Floor and front of a mower's control box, used outdoors; 400 a year. Datum: x forward from the rear axle, y left, z up.

- Rests at z 312 on side plates (y ±293) and a cross tube (x 42 to 82). End plates close y ±293.
- Lid: underside z 531, rear wall's inner face x -85, M6 screw at y 0, z 329. Hinges on the front, x 82: M5 at y ±170 and ±198, z 512.
- Two 5.9 kg batteries against the front, y ±118; straps: M5 at x -15 and at z 502.5.
- Board: six posts, x -69 and -9, y 0 and ±84.
- Fan, with a filter under the floor: (-42, 205), M4 on a 50 square.
- M5 pairs along x: (-44, -165) and (-48, 262), 44 apart; (-47, -232), 48; (-53, -117), 36.
- Front leads: 20 mm holes at y ±268, z 513; y ±230, z 484 and 450. Glands at y 0: M20, z 426; M25, z 470.
- Finger pocket: rear edge, y 133, 70 wide, 22 deep.

Most of these interfaces lie on two faces, the floor and the front wall. I make both from one sheet, so that a single laser program places every hole and no seam lies under the batteries. It is 2 mm DC01, which folds cleanly to a 2 mm inside radius and welds to the plates and the tube.

The front wall rises to z 530, 1 mm short of the lid. At the rear a third face, a lip up to z 344, stiffens the floor's free edge and holds the nut for the lid's screw. The finger pocket's notch cuts through that bend but leaves the lip's top 10 mm whole.

The M5 points get 6.4 mm holes for pressed-in nuts, so nobody has to hold a nut under the floor. Under the fan, seven slots 4 mm wide let air in while the strips between them back the filter. The batteries' front halves stand over the cross tube, which takes much of their weight.

CAD program (build123d, mm):

```python
"""Box tray. Floor, front wall and rear lip."""

from build123d import *

SIDES = (-1, 1)  # right, left
CLEAR = {3: 3.4, 4: 4.5, 5: 5.5, 6: 6.6, 8: 9, 10: 11, 12: 13, 20: 20.6}  # clearance holes
CLINCH = {5: (6.4, 8.7, 2), 6: (8.7, 11, 4)}  # self-clinching nuts: shank, body, height
SHEET = 2  # covers and their inside bend radius
EDGE_BREAK = 0.3  # on the cut edges of plates and covers too long for the tumbler, which are brushed by hand before folding and coating
HALF = 293  # outer face of a side plate
TOP = 533
BOX_REAR = -87
BOX_FRONT = 82
BOX_FLOOR = 312
BOX_LIP = 32
LID_GAP = 1
TRAY_REAR, TRAY_TOP, FLOOR = BOX_REAR + SHEET, TOP - SHEET - LID_GAP, BOX_FLOOR + SHEET
HINGE_Y = 184
HINGE_SCREWS = 28
HINGE_WALL_Z = 512
LOCK_Y, LOCK_Z = 0, 329
GRIP_Y, GRIP_W, GRIP_DEEP = 133, 70, 22  # recess under the box, where fingers hook behind the lid's lower edge
BATTERY_H = 167
BATTERY_Y = 118
PAD_SQUEEZED = 3.5
BATTERY_TOP = FLOOR + PAD_SQUEEZED + BATTERY_H
STRAP_FOOT_X, STRAP_TAB_Z = -15, BATTERY_TOP + 18
BOARD_X = -39
BOARD_HOLES = [(a * 84, b * 30) for a in (-1, 0, 1) for b in (-1, 1)]
POST_D = 4.2
FAN_AT, FAN_HOLES = (-42, 205), [(a * 25, b * 25) for a in (-1, 1) for b in (-1, 1)]
FAN_SLOTS, FAN_SLOT_W, FAN_SLOT_PITCH = (30, 46, 46, 46, 46, 46, 30), 4, 7
RELAYS_AT, RELAY_EARS = ((-44, -165), (-48, 262)), 22  # main contactor, starter solenoid
FUSE_AT = (-47, -232)
FUSE_EARS = 24
FUSE_BOX_AT = (-53, -117)
FUSE_BOX_EARS = 18
LOOM_PORT, SIGNAL_PORT, MOTOR_PORT, CHARGE_PORT, ENGINE_PORT, WALL_PORT_D = (268, 513), (230, 484), (230, 450), (0, 426), (0, 470), 20
WALL_PORTS = [(s * y, z) for s in SIDES for y, z in (LOOM_PORT, SIGNAL_PORT, MOTOR_PORT)]
GLANDS = {20: (CHARGE_PORT, 25, 26, 13), 25: (ENGINE_PORT, 30, 32, 17)}  # for the two cables that move with the deck: place, flats of body and nut, bore


def outline(*corners):
    """A flat shape through corners (x, y), or (x, y, radius) where they are round."""
    with BuildSketch() as flat:
        Polygon(*[c[:2] for c in corners], align=None)
        for c in corners:
            if len(c) > 2:
                fillet(flat.vertices().sort_by_distance((*c[:2], 0))[0], c[2])
    return flat.sketch


def folded(points, t, radius):
    """The section of a folded sheet whose one face runs through points; the metal lies to the left."""
    ways = [(Vector(b) - Vector(a)).normalized() for a, b in zip(points, points[1:])]
    near, far = [], []
    for k, point in enumerate(points):
        before, after = ways[max(k - 1, 0)], ways[min(k, len(ways) - 1)]
        across = Vector(-before.Y - after.Y, before.X + after.X) * (t / (1 + before.dot(after)))
        radii = [(), ()] if k in (0, len(ways)) else [(radius + t,), (radius,)][:: 1 if before.cross(after).Z > 0 else -1]
        near.append((*point, *radii[0]))
        far.append((point[0] + across.X, point[1] + across.Y, *radii[1]))
    return outline(*near, *far[::-1])


def drilled(places, d):
    """A sketch of round holes, for the caller to cut or add."""
    with BuildSketch() as holes:
        with Locations(*places):
            Circle(d / 2)
    return holes.sketch


def break_edges(piece, t, size, spare=()):
    """Chamfers a sheet piece's outline and cut-outs on both faces; round holes stay square for their screws and nuts. Size 0 leaves it as the laser cuts it."""
    if size:
        normals = {}
        for face in piece.faces():
            for edge in face.edges():
                normals.setdefault(edge, []).append(face.normal_at(edge @ 0.5))
        sharp = [edge for edge, sides in normals.items() if sides[0].dot(sides[-1]) < 0.9]
        chamfer([edge for edge in sharp if not edge.is_closed and abs(edge.length - t) > 0.001 and edge not in spare], size)


FAN_SCREWS = [(FAN_AT[0] + x, FAN_AT[1] + y) for x, y in FAN_HOLES]
FLOOR_SCREWS = [(x + s * RELAY_EARS, y) for x, y in RELAYS_AT for s in SIDES] + [(x + s * ears, y) for (x, y), ears in ((FUSE_AT, FUSE_EARS), (FUSE_BOX_AT, FUSE_BOX_EARS)) for s in SIDES]
FLOOR_SCREWS += [(STRAP_FOOT_X, s * BATTERY_Y) for s in SIDES]
WALL_SCREWS = [(s * BATTERY_Y, STRAP_TAB_Z) for s in SIDES]
HINGE_SCREWS_Y = [s * HINGE_Y + k * HINGE_SCREWS / 2 for s in SIDES for k in SIDES]
BOARD_POSTS = [(BOARD_X - y, x) for x, y in BOARD_HOLES]
edge = EDGE_BREAK

with BuildPart() as tray:
    with BuildSketch(Plane.XZ):
        add(folded([(TRAY_REAR, BOX_FLOOR + BOX_LIP), (TRAY_REAR, BOX_FLOOR), (BOX_FRONT, BOX_FLOOR), (BOX_FRONT, TRAY_TOP)], SHEET, SHEET))
    extrude(amount=HALF, both=True)
    with BuildSketch(Plane.XY.offset(BOX_FLOOR)):
        add(drilled(FLOOR_SCREWS, CLINCH[5][0]))
        add(drilled(FAN_SCREWS, CLEAR[4]))
        add(drilled(BOARD_POSTS, POST_D))
        for k, length in enumerate(FAN_SLOTS, -(len(FAN_SLOTS) // 2)):
            with Locations((FAN_AT[0], FAN_AT[1] + FAN_SLOT_PITCH * k)):
                SlotOverall(length, FAN_SLOT_W)
    extrude(amount=SHEET, mode=Mode.SUBTRACT)
    with BuildSketch(Plane.YZ.offset(BOX_FRONT)):
        add(drilled(WALL_PORTS, WALL_PORT_D))
        for d, (place, *_) in GLANDS.items():
            add(drilled([place], d + 0.3))
        add(drilled(WALL_SCREWS + [(y, HINGE_WALL_Z) for y in HINGE_SCREWS_Y], CLINCH[5][0]))
    extrude(amount=-SHEET, mode=Mode.SUBTRACT)
    with BuildSketch(Plane.YZ.offset(TRAY_REAR)):
        add(drilled([(LOCK_Y, LOCK_Z)], CLINCH[6][0]))
    extrude(amount=SHEET, mode=Mode.SUBTRACT)
    with Locations((TRAY_REAR, GRIP_Y, BOX_FLOOR)):
        Box(2 * GRIP_DEEP, GRIP_W, 2 * GRIP_DEEP, mode=Mode.SUBTRACT)
    break_edges(tray, SHEET, edge)

result = tray.part
```
